A pool cleaner turns down from the waterline because a hinged float swings over, and this frame, 40,000 a year, must give at least 0.5 N m of lift about its pivot when level, through 140° of swing, in chlorinated water and sun. From the pivot line's middle (z along the float, x up, y across), it hangs outside two ears whose outer faces are at y ±51.8 mm, on the snap shafts of two cams, which each have a 12.8 x 4 mm blade set 37° from z, one corner 0.8 mm thicker, and prongs 7.5 mm wide and 11.6 mm over, catching at y ±57.2. At rest it lies on a 42 mm tube parallel to z at x 31, astride a second one at x -27 that can roll 30° to either side about the first, and two PP caps with 35.3 mm spigots close its air chambers for good at x -15, y ±79, z 313.

Lift of 0.5 N m is best made far from the pivot, so the air sits in two barrels at the caps' end. Together they hold about 264 cm³, or 2.6 N at some 240 mm: 0.6 N m. I mould the frame in PP, which is lighter than water and welds to caps of its own kind. Plain PP goes brittle in the sun, so frame and caps need a UV-stabilised grade.

Long cores form the barrels from the cap end, so each widens from 18.5 to 20.5 mm outside radius toward it, with a 2.8 mm wall. The arms taper down to flat eyes, and are cored from below to a wall of about 2.3 mm. Below the arms' middle, though, the channels run straight down while the outside rounds in, so each flank thins from 2.3 mm, and some 8 mm down it would run out to a knife edge of about 30°, which moulds badly and is sharp to the hand. I therefore end the flanks square 6 mm below the middle, where they are still 1.1 mm thick.

Two arched bridges tie the barrels at z 165 and 303. Their inner crowns stand at x 52, just on top of the tube, so they are also the rest. Each eye is pierced by a cross: one bar fits the blade and its thick corner, the other the prongs. A 17 mm recess, 2.6 mm deep, gives the barbs their ledge.

The model, in CadQuery:

```python
"""Dive float."""

import math
import cadquery as cq

TUBE_D = 42
TUBE_PITCH = 58
TUBE_OFF = TUBE_PITCH / 2
DRAFT = 1
FIN_DRAFT = 0.6
PIVOT_OFF = -2
FLOAT_WALL, BARREL_WALL = 2.3, 2.8
BARREL_X, BARREL_Y = -15, 79
BARREL_Z, BARREL_R = (160, 313), (18.5, 20.5)
BARREL_RIBS, ARM_RIBS = (172, 196, 232, 274, 302), (41, 52, 67, 87, 110, 138)
RIB_PROUD, RIB_ROOT, RIB_CREST = 1.5, 2.6, 1.4
ARM_START, ARM_SIZE = 24, (9.5, 4.2)
FLANK_END = 6  # below an arm's middle, where its flanks are still 1.1 mm thick
EYE_R, EYE_Y, EYE_RECESS = 13, (52.2, 59.8), (17, 2.6)
BRIDGE_Z, BRIDGE_X, BRIDGE_R, BRIDGE_HALF = (165, 303), 10, 60, 6.4
BRIDGE_SPAN_R = 51
CAM_SET = 37  # degrees from z, toward x, to the cams' blades
PRONG_W = 7.5
PRONG_OUT = 5.8
KEY_HALF, KEY_T, KEY_STEP, KEY_PLAY = 6.4, 4, 0.8, 0.1


def sin(degrees):
    return math.sin(math.radians(degrees))


def cos(degrees):
    return math.cos(math.radians(degrees))


def tan(degrees):
    return math.tan(math.radians(degrees))


def between(ends, share):
    return ends[0] + (ends[1] - ends[0]) * share


def outline(points, plane="XY", offset=0):
    """A polygon; a third number rounds that corner."""
    face = cq.Face.makeFromWires(cq.Wire.makePolygon([cq.Vector(p[0], p[1], 0) for p in points], close=True))
    for x, y, radius in [p for p in points if len(p) > 2]:
        corner = min(face.Vertices(), key=lambda v: (v.Center() - cq.Vector(x, y, 0)).Length)
        face = face.fillet2D(radius, [corner])
    base = cq.Workplane(plane).workplane(offset=offset)
    return base.newObject([face.outerWire().moved(base.plane.location)]).toPending()


def turned(points, plane="XZ"):
    """A solid of revolution from its half section."""
    return outline(points, plane).revolve(360, (0, 0, 0), (0, 1, 0))


def arm_at(z):
    """Middle (x, y) and half sizes of a tapering arm."""
    share = (z - ARM_START) / (BARREL_Z[0] - ARM_START)
    end = BARREL_R[0] - 0.5
    return BARREL_X * share, between((sum(EYE_Y) / 2, BARREL_Y), share), between((ARM_SIZE[0], end), share), between((ARM_SIZE[1], end), share)


def ellipse(z, x, y, a, b):
    return cq.Wire.makeEllipse(a + 0.01, b, cq.Vector(x, y, z), cq.Vector(0, 0, 1), cq.Vector(1, 0, 0))


def rib_steps(places):
    return [(z + dz, proud) for z in places for dz, proud in ((-RIB_ROOT / 2, 0), (-RIB_CREST / 2, RIB_PROUD), (RIB_CREST / 2, RIB_PROUD),
                                                              (RIB_ROOT / 2, 0))]


def barrel_r(z):
    return between(BARREL_R, (z - BARREL_Z[0]) / (BARREL_Z[1] - BARREL_Z[0]))


def bridge_section(z, x, outer, half):
    """A bridge cut square to x: round outside, its flanks opening toward the tubes."""
    return outline([(30, z - half - 1), (outer, z - half, half - 0.4), (outer, z + half, half - 0.4), (30, z + half + 1)], "YZ", x)


def bridge(z, outer, half, leg):
    """Half of an arch, and its leg through points (x, outer edge)."""
    arch = bridge_section(z, BRIDGE_X, outer, half).revolve(90, (0, 0, 0), (0, -1, 0))
    sections = [bridge_section(z, x, y, half + (BRIDGE_X - x) * tan(FIN_DRAFT)).val() for x, y in ((BRIDGE_X, outer), *leg)]
    return arch.union(cq.Workplane(obj=cq.Solid.makeLoft(sections, True)))


def cross_wall(z, top, bottom):
    """A wall across the frame, drafted: its half thickness above the arms and below them."""
    return outline([(20, z - top), (20, z + top), (-45, z + bottom), (-45, z - bottom)], "XZ").extrude(110, both=True)


def float_skin():
    knee, end = BARREL_Z
    inner, outer = EYE_Y
    middle = (inner + outer) / 2
    # ribbed barrel
    steps = [(barrel_r(z) + proud, z) for z, proud in rib_steps(BARREL_RIBS)]
    knee_rib = [(BARREL_R[0] + RIB_PROUD, knee), (BARREL_R[0] + RIB_PROUD, knee + RIB_CREST), (barrel_r(knee + 2), knee + 2)]
    weld_land = [(BARREL_R[1], end - 1.6), (BARREL_R[1] + 0.6, end - 1.2), (BARREL_R[1] + 0.6, end)]
    half = turned([(0, knee - 1), *knee_rib, *steps, *weld_land, (0, end)]).translate((BARREL_X, BARREL_Y, 0))
    # ribbed arm, flat where it meets the eye
    sections = [ellipse(z, 0, middle, 8, 1.9) for z in (EYE_R - 4, ARM_START - 4)]
    for z, proud in [(ARM_START, 0), *rib_steps(ARM_RIBS), (knee + 0.5, 0)]:
        x, y, a, b = arm_at(z)
        sections.append(ellipse(z, x, y, a + proud, b + proud))
    half = half.union(cq.Workplane(obj=cq.Solid.makeLoft(sections, True)))
    half = half.union(
        outline([(inner + 0.5, EYE_R - 3), (outer - 0.5, EYE_R - 3), (outer - 0.5, ARM_START + 1), (inner + 0.5, ARM_START + 1)], "YZ")
        .extrude(1.2, both=True)
    )
    # eye
    half = half.union(turned([(0, inner), (EYE_R - 2.6, inner + 0.1), (EYE_R - 2.4, middle - 1.4), (EYE_R, middle - 1.1), (EYE_R, middle + 1.1),
                              (EYE_R - 2.4, middle + 1.4),
                              (EYE_R - 2.6, outer), (0, outer)], "XY"))
    # bridges, each with a web to the barrel and a drain slot
    for z in BRIDGE_Z:
        half = half.union(bridge(z, BRIDGE_R, BRIDGE_HALF, [(BARREL_X, BRIDGE_R + 7)]))
        web = [(BRIDGE_X + 8, BRIDGE_R - 2), (BARREL_X + 21, BRIDGE_R + 5), (BARREL_X + 18, BARREL_Y - 4), (BARREL_X + 5, BARREL_Y - 4),
               (BARREL_X + 5, BRIDGE_R - 2)]
        half = half.union(outline(web, "XY", z).extrude(2, both=True).intersect(cross_wall(z, 1, 1.7)))
        flare = 2 * 30 * tan(DRAFT)
        slot = (
            cq.Workplane("YZ", origin=(BRIDGE_X + 10, BRIDGE_R - 5.5, z))
            .rect(4.8, 2.4)
            .workplane(offset=30)
            .rect(4.8 + flare, 2.4 + flare)
            .loft(ruled=True)
        )
        half = half.cut(slot)
    return half.mirror("XZ", union=True)


def float_underside():
    """The span of the bridges, and the channels that core the bridges and arms from below."""
    def channel(z):
        x, y, a, b = arm_at(z)
        a, b = a - FLOAT_WALL, b - FLOAT_WALL
        return (
            cq.Workplane("XY", origin=(0, 0, z))
            .moveTo(x, y - b)
            .ellipseArc(a + 0.01, b, -90, 90)
            .lineTo(x - 25, y + b + 0.35)
            .lineTo(x - 25, y - b - 0.35)
            .close()
            .val()
        )
    centre = TUBE_OFF + TUBE_D / 2 - PIVOT_OFF + 0.03 - BRIDGE_SPAN_R
    ends = (ARM_START + 0.3, BARREL_Z[0] - 1.5)
    half = cq.Workplane(obj=cq.Solid.makeLoft([channel(z) for z in ends], True))
    # the flanks end square, before they thin to a knife edge; only the cross walls go on down
    edge = [(arm_at(z)[0] - FLANK_END, z) for z in ends]
    half = half.union(outline([*edge, (-40, ends[1]), (-40, ends[0])], "XZ").extrude(-110))
    for z in (*ends, *ARM_RIBS[1:]):
        half = half.cut(cross_wall(z, 1.35, 0.7))
    for z in BRIDGE_Z:
        flank = BARREL_Y - barrel_r(z)
        half = half.union(bridge(z, BRIDGE_R - FLOAT_WALL, BRIDGE_HALF - FLOAT_WALL, [(0, flank - 0.3), (BARREL_X - 10, flank + 0.1)]))
    under = half.mirror("XZ", union=True)
    x, y = centre + BRIDGE_SPAN_R * cos(84), BRIDGE_SPAN_R * sin(84)
    for z in BRIDGE_Z:
        span = (
            cq.Workplane("XY", origin=(0, 0, z))
            .moveTo(x, -y)
            .threePointArc((centre + BRIDGE_SPAN_R, 0), (x, y))
            .lineTo(BARREL_X - 10, BRIDGE_SPAN_R + 3)
            .lineTo(BARREL_X - 10, -BRIDGE_SPAN_R - 3)
            .close()
            .extrude(BRIDGE_HALF + 1.5, both=True)
        )
        under = under.union(span)
    return under


def float_chambers():
    """The air in the two barrels."""
    low, end = BARREL_Z[0] + BARREL_WALL, BARREL_Z[1]
    room = turned([(0, low - 0.6), (barrel_r(low) - BARREL_WALL, low, 1), (BARREL_R[1] - BARREL_WALL, end), (0, end)])
    return [room.translate((BARREL_X, way * BARREL_Y, 0)) for way in (1, -1)]


def key_plan(way, grow=0):
    """The blade by which the arm turns the cam. One corner is thicker, so that a cam goes in only its own eye, and one way round."""
    end, half = KEY_HALF + grow, KEY_T / 2 + grow
    corners = [(-end, -half), (end, -half), (end, half + KEY_STEP), (3, half + KEY_STEP), (2, half), (-end, half)]
    return [(x, way * y) for x, y in corners][::way]


def float_eye_bore(way):
    """A cross: one bar takes the cam's key, the other its prongs, whose barbs lie in the recess."""
    plane = cq.Plane(origin=(0, way * (EYE_Y[0] - 0.5), 0), xDir=(sin(CAM_SET), 0, cos(CAM_SET)), normal=(0, way, 0))
    length = EYE_Y[1] - EYE_Y[0] + 0.5
    prongs = cq.Workplane(plane).rect(PRONG_W + 4 * KEY_PLAY, 2 * (PRONG_OUT + KEY_PLAY)).extrude(length)
    key = cq.Workplane(plane).polyline(key_plan(way, KEY_PLAY)).close().extrude(length)
    recess = cq.Workplane(plane).workplane(offset=length).circle(EYE_RECESS[0] / 2).extrude(-EYE_RECESS[1], taper=3)
    return prongs.union(key).union(recess)


frame = float_skin().cut(float_underside())
for hollow in [*float_chambers(), float_eye_bore(1), float_eye_bore(-1)]:
    frame = frame.cut(hollow)

result = frame
```
